- Locks a bearing's inner ring to a plain 30 mm shaft, h6 to h9, that runs one way. Distances are from the ring's front end; outward is away from the bearing.
- The ring ends in a cam 4.5 mm long, 0.8 mm off the shaft's axis. It is 36.5 mm across at the front end and narrows at 10° a side toward the bearing. Behind it is a 40 mm shoulder.
- Lock by hand in about a quarter turn, tapped to 15 N m; release with the same tools.
- A bought M8 x 1 set screw, 8 mm long, bears on the shaft and secures the setting.
- A guard begins 17 mm outward. Diameter is at most 50 mm, to clear the housing when the bearing tilts.
- Dusty, sometimes wet.
- 50,000 a year.

The cam is widest at its end, so an undercut recess can hook over it. The recess is 0.8 mm off centre and opens from 37.3 mm at its mouth to 38.7 mm at its floor. That gives 1.1 mm of radial play, used up after 87° of turn plus a little for the bores. Its 4 mm depth lets the cam's end seat while the collar stays 0.5 mm off the shoulder.

C45 from cold-drawn tube is strong enough unhardened and can be tapped. Zinc plating keeps off rust.

At 44.5 mm outside and 30.1 mm bore the wall is 7.2 mm, enough for the M8 x 1 thread. The thin side at the recess is 2.1 mm. A width of 16 mm puts the screw clear of the recess and ends 12 mm outward, 5 mm short of the guard. A blind 6 mm hole takes a punch for locking and release.

The part in CadQuery (millimetres):

```python
"""Collar. The undercut recess lies off centre, away from the screw.
z = 0 is the face toward the bearing, 4 mm behind the ring's front end; +z is outward."""

import math
import cadquery as cq

CAM_D = 36.5
CAM_CONE = 10
CAM_OFFSET = 0.8
BREAK, ROOT_R = 0.5, 0.5  # broken edges and turned roots
COLLAR_D, COLLAR_W, COLLAR_CHAMFER = 44.5, 16, 1
COLLAR_BORE = 30.1  # slides on the shaft after plating
RECESS_DEPTH, CAM_PLAY = 4, 1.1  # the play is used up in about a quarter turn
SCREW_Z = 10
SCREW_D = 8
PUNCH_D = 6
PUNCH_DEPTH, DRILL_POINT = 4, 118


def tan(degrees):
    return math.tan(math.radians(degrees))


RECESS_D = CAM_D + 2 * CAM_PLAY

recess = (
    cq.Workplane("XZ")
    .polyline([
        (0, 0),
        (RECESS_D / 2 - RECESS_DEPTH * tan(CAM_CONE), 0),
        (RECESS_D / 2, RECESS_DEPTH),
        (0, RECESS_DEPTH),
    ])
    .close()
    .revolve(360, (0, 0), (0, 1))
    .faces(">Z").edges().fillet(ROOT_R)
    .translate((-CAM_OFFSET, 0, 0))
)

screw_hole = cq.Workplane("YZ", origin=(0, 0, SCREW_Z)).circle(SCREW_D / 2).extrude(COLLAR_D)

punch_floor = -COLLAR_D / 2 + PUNCH_DEPTH
punch_hole = (
    cq.Workplane("XY", origin=(0, 0, SCREW_Z))
    .polyline([
        (0, -COLLAR_D),
        (PUNCH_D / 2, -COLLAR_D),
        (PUNCH_D / 2, punch_floor),
        (0, punch_floor + PUNCH_D / 2 / tan(DRILL_POINT / 2)),
    ])
    .close()
    .revolve(360, (0, 0), (0, 1))
)

collar = (
    cq.Workplane("XY")
    .circle(COLLAR_D / 2)
    .extrude(COLLAR_W)
    .faces(">Z").edges().chamfer(COLLAR_CHAMFER)
    .faces("<Z").edges().chamfer(BREAK)
    .cut(recess)
    .cut(cq.Workplane("XY").circle(COLLAR_BORE / 2).extrude(COLLAR_W))
    .edges("%CIRCLE")
    .filter(lambda edge: abs(2 * edge.radius() - COLLAR_BORE) < 0.001)
    .chamfer(BREAK)
    .cut(screw_hole)
    .cut(punch_hole)
)

result = collar
```
